Operators press the same five controls all day with gloved or bare hands, and the paint round them wears. This part is the facing that protects and frames them.

- It lies on a painted steel face 104 mm wide and 180 mm high, 1.5 mm thick, whose edges are rounded to a 3 mm radius.
- Controls, measured from the middle of that face: an emergency stop at (0, 42) and four push buttons at (±24, −16) and (±24, −66).
- All are 22 mm devices to IEC 60947-5-1. Their collars are 25 mm across, the stop's 29 mm. Each is clamped from behind by a ring nut.
- It is wiped with alcohol and must not have sharp edges.
- Yearly need: 120.

Wear and alcohol rule out another painted surface, so the plate is bare 304, polished. It is flat and laser-cut from 1.5 mm sheet, then tumbled to take the edge off before polishing.

The face behind it is 104 x 180 mm, but its outer 3 mm is bend. The plate is therefore 98 x 174 mm and covers exactly the flat part. A larger one would overhang the rounded edge and catch a sleeve.

The five holes are 22.3 mm, the size for 22 mm devices, at the positions of the controls. The smallest collar, 25 mm, covers the rim of its hole.

The plate needs no screws of its own. The five ring nuts clamp it together with the face behind, 3 mm of metal in all.

Bare steel round the emergency stop would miss ISO 13850, which asks for yellow behind the red button. The stop therefore sits on a bought disc of solid yellow polyamide, 60 mm across and 1 mm thick with a 22.3 mm hole and a rounded edge, clamped under its collar. Wiping with alcohol doesn't harm it. The disc ends 15 mm below the plate's top edge and clears the push buttons, and the stop's ring nut clamps 4 mm.

The model, in CadQuery:

```python
"""Button plate."""

import cadquery as cq

SKIN = 1.5
BUTTON_PLATE_W, BUTTON_PLATE_H, BUTTON_HOLE = 98, 174, 22.3  # IEC 60947-5-1, 22 mm
STOP_AT = (0, 42)  # a yellow disc, 60 across and 1 thick, goes under the stop's collar
BUTTONS = {"Amber": (-24, -16), "Green": (24, -16), "Red": (-24, -66), "Blue": (24, -66)}

result = (
    cq.Workplane("XY")
    .rect(BUTTON_PLATE_W, BUTTON_PLATE_H)
    .extrude(SKIN)
    .edges("|Z")
    .fillet(2)
    .faces(">Z")
    .workplane(origin=(0, 0, SKIN))
    .pushPoints([STOP_AT, *BUTTONS.values()])
    .hole(BUTTON_HOLE)
)
```
